- Datum: wheel axle's centre in the motor's mounting face; x to the rear, y down, z outward; mm.
- Job: swinging arm of a robot vacuum's right wheel, which also houses its gears.
- Motor behind z 0 at (−52.6, −12.1): 6.4 boss, two M2.5 threads 17 apart, square to the gear line.
- Gears, tip radius 14.8, at (0, 0), (−17.5, −4.0), (−35.1, −8.1), from z 8.6, 5.2 and 2.6 up to 15 at most. The last two turn on 2 mm pins.
- Axle bush 5 × 9 × 5 at z −3 to 2. Wheel inboard of z −2, but its ring of 7.3 inner radius round the bush reaches z −1, and inside that ring the hub keeps inboard of z −4.2.
- Lid closes at z 15.2, held by three 2.2 mm thread-forming screws at (−4.6, −20.1), (−12.9, 16.0) and (−48.6, 6.2).
- Pivot: 4 mm pin at (−58, 13); fixed wall at z −38.5.
- Spring: 0.8 mm wire hook at (−68, −32.3), z 10, pulling 12.8 N to the rear.
- Same place, at full drop: stop at z 4–6, switch lever to press at z −10 to −3.
- Upper stop, after 1° of rise: bears on the top of the screw boss at (−4.6, −20.1), z 3.5–5.5.
- Loads: 33 N at the wheel, 0.65 N m peak.
- Floor 34 below the axle; dust and hair.
- 30,000 a year.

Housing and arm have to link the same points, axle, motor and pivot, so they are one ABS moulding, with all bores drawn along z so that the gear centres come from one tool.

- The outline follows the gears: radius 17.5 round the large wheels and 13.5 at the motor. That leaves about 0.8 mm beside the teeth. The lowest points, at the pivot and a screw boss, stand about 15 mm off the floor.
- Floor 2 mm, walls about 1.8 mm. A 3.5 mm plate runs out to the pivot and the spring's finger, where the arm's forces enter.
- The bush presses into 8.92 mm. Its 13 mm boss reaches into the wheel's ring and hinders hair on its way to the axle. Single hairs can still pass the gap of just under 1 mm, and the pressed-on wheel hides the axle. So hair has to be drawn out of the 2 mm gap between wheel and case at each cleaning; if the wheel turns stiffly all the same, it has to be pulled off and a new one pressed on.
- Posts on the floor set the height of the two middle gears.
- The spring's pin is 4 mm thick. At its root it bends by 12.8 × 3.4 / 6.3 = 7 MPa, low enough for a lasting load on ABS.
- A 1.2 mm notch in that pin keeps the hook from creeping off. It faces sideways, so it needs a small slide.

CAD program (FreeCAD, mm):

```python
"""Right gear case."""

import FreeCAD as App
import Part
from FreeCAD import Vector
from math import atan2, cos, degrees, hypot, radians, sin, tan

DRAFT = 0.6
WALL = 2
SIDES = (-1, 1)  # left, right
SMALL_PILOT = 1.75
SMALL_BOSS = 5.2
ARM_Y = 128
MODULE = 0.6
PINION_TEETH = 12
GEAR_TEETH = 48
CENTRES, TRAIN_ANGLE = MODULE * (PINION_TEETH + GEAR_TEETH) / 2, 167
GEAR_Z = (8.6, 5.2, 2.6)
GEAR_PLAY = 0.2
CASE_R, NOSE_R, CASE_H, PIN_Z = 17.5, 13.5, 15.2, -0.4
PIVOT, FINGER, FINGER_D = (-58, -13), (-68, 32.3), 6.4
HOOD_Y = (87.5, 104.5, 152)
SPRING_Y = 138
SPRING_PIN_D, SPRING_NOTCH = 4, (1.5, 1.2)  # the spring's hooks go round two pins; the notch in the arm's pin: radius of its floor, width


def polar(r, angle):
    return r * cos(radians(angle)), r * sin(radians(angle))


def turn(point, angle):
    return polar(hypot(*point), degrees(atan2(point[1], point[0])) + angle)


def along(angle, t, across=0):
    return turn((t, across), angle)


def slot(a, b, r, z):
    angle = degrees(atan2(b[1] - a[1], b[0] - a[0]))
    p = lambda c, k: Vector(c[0], c[1], z) + Vector(*polar(r, angle + k), 0)
    return Part.Wire([Part.LineSegment(p(a, -90), p(b, -90)).toShape(), Part.Arc(p(b, -90), p(b, 0), p(b, 90)).toShape(),
                      Part.LineSegment(p(b, 90), p(a, 90)).toShape(), Part.Arc(p(a, 90), p(a, 180), p(a, 270)).toShape()])


def pad(a, b, r, z0, z1, draft=DRAFT):
    """A slot-shaped solid that has radius r at z0 and narrows toward z1."""
    end_r = r - abs(z1 - z0) * tan(radians(draft))
    return Part.makeLoft([slot(a, b, r, z0), slot(a, b, end_r, z1)], True, True)


def pin(d, z0, z1, at=(0, 0), draft=DRAFT):
    """A round boss or hole of diameter d at z0 that narrows toward z1."""
    base, way, h = Vector(*at, z0), Vector(0, 0, 1 if z1 > z0 else -1), abs(z1 - z0)
    if draft:
        return Part.makeCone(d / 2, d / 2 - h * tan(radians(draft)), h, base, way)
    return Part.makeCylinder(d / 2, h, base, way)


def rod(d, z0, z1, at=(0, 0)):
    return pin(d, z0, z1, at, 0)


def seat(d, mouth, floor, at=(0, 0), lead=8):
    """A bore that is straight along its last 3 mm; the rest is a lead-in."""
    grip = floor + (2.9 if mouth > floor else -2.9)
    return pin(d + 2 * abs(mouth - grip) * tan(radians(lead)), mouth, grip, at, lead).fuse(rod(d, grip, floor, at))


def tube(r0, r1, z0, z1, start=0, end=360):
    section = Part.Face(Part.makePolygon([Vector(r0, 0, z0), Vector(r1, 0, z0), Vector(r1, 0, z1), Vector(r0, 0, z1), Vector(r0, 0, z0)]))
    section.rotate(Vector(0, 0, 0), Vector(0, 0, 1), start)
    return section.revolve(Vector(0, 0, 0), Vector(0, 0, 1), end - start)


AXLE, SECOND, FIRST, MOTOR = (along(TRAIN_ANGLE, k * CENTRES) for k in range(4))
LID_SCREWS = [along(TRAIN_ANGLE, t, a) for t, a in ((9, -18.5), (9, 18.5), (46, 17))]
MOTOR_SCREWS = [along(TRAIN_ANGLE, 3 * CENTRES, s * 8.5) for s in SIDES]
BUSH_SEAT = 8.92


def case_plan(inset=0):
    return (AXLE, FIRST, CASE_R - inset), (FIRST, MOTOR, NOSE_R - inset)


def make_left_gear_case():
    """The gear case is the swing arm."""
    tube_end = HOOD_Y[0] + WALL + 0.3 - ARM_Y
    body, nose = [pad(*f, 0, CASE_H) for f in case_plan()]
    case = body.fuse(nose).removeSplitter()
    case = case.multiFuse([pad(MOTOR, FINGER, 4, 0, 3.5), pad(MOTOR, PIVOT, 6, 0, 3.5), pin(8.4, 0, CASE_H, PIVOT), pin(8.4, 0, tube_end, PIVOT)]).removeSplitter()
    case = case.multiFuse([pin(SMALL_BOSS + 0.3, 0, CASE_H, p) for p in LID_SCREWS] + [pin(FINGER_D, 0, 6.6, FINGER), pin(SPRING_PIN_D, 6, 14.5, FINGER), pin(4, 0, -10, FINGER), pin(13, 0, -4)]).removeSplitter()
    case = case.cut([pad(*f, CASE_H, WALL) for f in case_plan(1.8)]).removeSplitter()
    case = case.multiFuse([pin(5, 1, GEAR_Z[1] - GEAR_PLAY, SECOND), pin(5, 1, GEAR_Z[2] - GEAR_PLAY, FIRST), *[pin(5, 0, PIN_Z - 1.1, p) for p in (FIRST, SECOND)]]).removeSplitter()
    case = case.cut([seat(BUSH_SEAT, WALL, -3), rod(5.6, -5, 0), rod(6.5, -1, 3, MOTOR), *[rod(2.8, -1, 3, p) for p in MOTOR_SCREWS], *[rod(1.97, PIN_Z, 7, p) for p in (FIRST, SECOND)]])
    case = case.cut([rod(3.96, -2.8, 2.8, PIVOT), pin(5, tube_end, -2.8, PIVOT), pin(4.5, CASE_H, 2.8, PIVOT), *[pin(SMALL_PILOT + 0.06, CASE_H, 2, p) for p in LID_SCREWS]])
    floor, width = SPRING_NOTCH
    notch = tube(floor, SPRING_PIN_D, -width / 2, width / 2, 90, 270)
    case = case.cut(notch.translated(Vector(*FINGER, SPRING_Y - ARM_Y)))  # it keeps the spring's hook on the pin
    return case.removeSplitter()


def make_right_gear_case():
    return make_left_gear_case().mirror(Vector(0, 0, 0), Vector(0, 1, 0))


result = make_right_gear_case()
Part.show(result)
```
